Three of these fins steady an underwater vehicle's tail and hold a guard ring round its propellers. Positions are aft from the tail's seam; radii are from its axis.

- Tail flank: radius 118 at 33, curving (300 mm arc) to 85 at 141, then straight to 20 at 263.
- Slots 8.3 mm wide through the tail's 4 mm wall, at 77.4 to 108.6 and 187.4 to 218.6. The fin is glued into them.
- Hub slot 8.3 mm wide, floor at radius 16, from 263 to 350.
- Guard: inner radius 147, from 326 to 350, with one 2.9 mm tapping screw at 338.
- A 70 × 8 mm metal strip sits on the outer edge, centred at 229, on two such screws 46 mm apart.
- Propeller tips pass 8.7 mm from the fin's mid-plane.
- Lines and weed must slide off. Sea water and sun.
- 60 a year.

The tail and the hub hold the fin in slots of one width, so it can be a flat plate. A laser would char ASA and draw hydrogen cyanide from it, so I cut the fin by water jet, from 8 mm ASA sheet that stands sun and sea water without paint. That gives 0.3 mm of play in the slots and leaves 4.7 mm to the propeller tips.

The inner edge follows the tail's flank with 0.05 mm of clearance. Two 30 mm tabs reach 4 mm into the wall's slots, and the aft end drops to radius 16 in the hub. The fin is thus held at three places along its length, and the glue on its tabs keeps it from lifting out.

The outer edge starts flush with the flank at 33, rises to radius 126 at 68, turns over a 20 mm fillet and climbs slowly to 147 at 318. The fin's own edge thus has no step for a line to catch on; a start only 1.5 mm above the flank would be a square step, where a thin line or weed can catch. The point at 33 lies 45 mm ahead of the first tab, so I bed its first 10 mm on the flank in the tabs' glue, wiped flush, to keep lines from getting under it. From 318 the edge runs level under the guard. Three 2.3 mm pilot holes, 14 mm deep, are drilled into the edge in a jig.

The model, in FreeCAD:

```python
"""Fin. The solid's x runs aft from the tail's seam, y is the radius, and z = 0 is the mid-plane.

The x sizes below count from the vehicle's nose instead; the tail's seam lies at CONE_X, 2 behind SEAM_X.
"""

import FreeCAD as App
import Part
from FreeCAD import Vector
from math import cos, radians, sin, sqrt, tan

HULL_D = 240
R = HULL_D / 2
SEAM_X = 1070
RIM_W = 2
CONE_X, CONE_END, CONE_ARC, CONE_ANGLE, CONE_WALL = SEAM_X + RIM_W, 1335, 300, 28, 4
FIN_T, FIN_TABS, FIN_START, FIN_KNEE, FIN_FLAT_X = 8, [(1150, 1180), (1260, 1290)], 1105, (1140, 126), 1390
STRIP_X = 1302
STRIP_L = 70
GUARD_X = 1398
GUARD_W = 24
GUARD_R = 147
HUB_SLOT_R = 16


def cone_r(x):
    """The tail's radius: an arc, then a straight cone."""
    knee = CONE_ARC * sin(radians(CONE_ANGLE))
    run = min(x - CONE_X, knee)
    return R - CONE_ARC + sqrt(CONE_ARC**2 - run**2) - (x - CONE_X - run) * tan(radians(CONE_ANGLE))


def at(x, r):
    """A point on the fin's lower side."""
    return Vector(x - CONE_X, r, -FIN_T / 2)


def plate(edges):
    return Part.Face(Part.Wire(edges)).extrude(Vector(0, 0, FIN_T))


def polygon_plate(points):
    return plate(Part.makePolygon(points + points[:1]).Edges)


CONE_KNEE = CONE_X + CONE_ARC * sin(radians(CONE_ANGLE))


def cone_section(inset=0):
    """Half of the tail's outline, as thick as the fin: x aft from the seam, y the radius."""
    def point(x):
        slope = radians(CONE_ANGLE) * min((x - CONE_X) / (CONE_KNEE - CONE_X), 1)
        return at(x, cone_r(x) - inset / cos(slope))
    arc = Part.Arc(point(CONE_X), point((CONE_X + CONE_KNEE) / 2), point(CONE_KNEE)).toShape()
    lines = Part.makePolygon([point(CONE_KNEE), point(CONE_END), at(CONE_END, 0), at(CONE_X, 0), point(CONE_X)])
    return plate([arc] + lines.Edges)


def fin_blank(start, knee, tabs):
    end = GUARD_X + GUARD_W
    corners = [(start, cone_r(start) - 5), (start, cone_r(start)), knee, (FIN_FLAT_X, GUARD_R), (end, GUARD_R), (end, HUB_SLOT_R), (CONE_END - 20, HUB_SLOT_R)]  # starts flush with the flank, so that lines slide off
    blank = polygon_plate([at(x, r) for x, r in corners[::-1]])
    middle = Vector(knee[0] - CONE_X, knee[1], 0)
    blank = blank.makeFillet(20, [e for e in blank.Edges if e.CenterOfMass.distanceToPoint(middle) < 0.01])
    blank = blank.cut(cone_section(-0.05))
    tab_plates = [
        polygon_plate([at(a, cone_r(a) - CONE_WALL), at(b, cone_r(b) - CONE_WALL), at(b, cone_r(b) + 3), at(a, cone_r(a) + 3)])
        for a, b in tabs
    ]
    return blank.multiFuse(tab_plates).removeSplitter()


def drill(piece, places, d, depth):
    """Flat-floored blind holes; each place is a point and the way out of the work."""
    over = 0.2
    for point, out in places:
        piece = piece.cut(Part.makeCylinder(d / 2, depth + over, point + out * over, out * -1))
    return piece


FIN_EDGE = Vector(FIN_FLAT_X - FIN_KNEE[0], GUARD_R - FIN_KNEE[1], 0).normalize()
STRIP_OUT = Vector(-FIN_EDGE.y, FIN_EDGE.x, 0)
STRIP_MIDDLE = Vector(FIN_KNEE[0] - CONE_X, FIN_KNEE[1], 0) + FIN_EDGE * (STRIP_X - FIN_KNEE[0])
STRIP_HOLES = [STRIP_L / 2 - 12, 12 - STRIP_L / 2]
GUARD_SCREW = (Vector(GUARD_X + GUARD_W / 2 - CONE_X, GUARD_R, 0), Vector(0, 1, 0))
FIN_HOLES = [GUARD_SCREW] + [(STRIP_MIDDLE + FIN_EDGE * x, STRIP_OUT) for x in STRIP_HOLES]

result = drill(fin_blank(FIN_START, FIN_KNEE, FIN_TABS), FIN_HOLES, 2.3, 14)
Part.show(result)
```
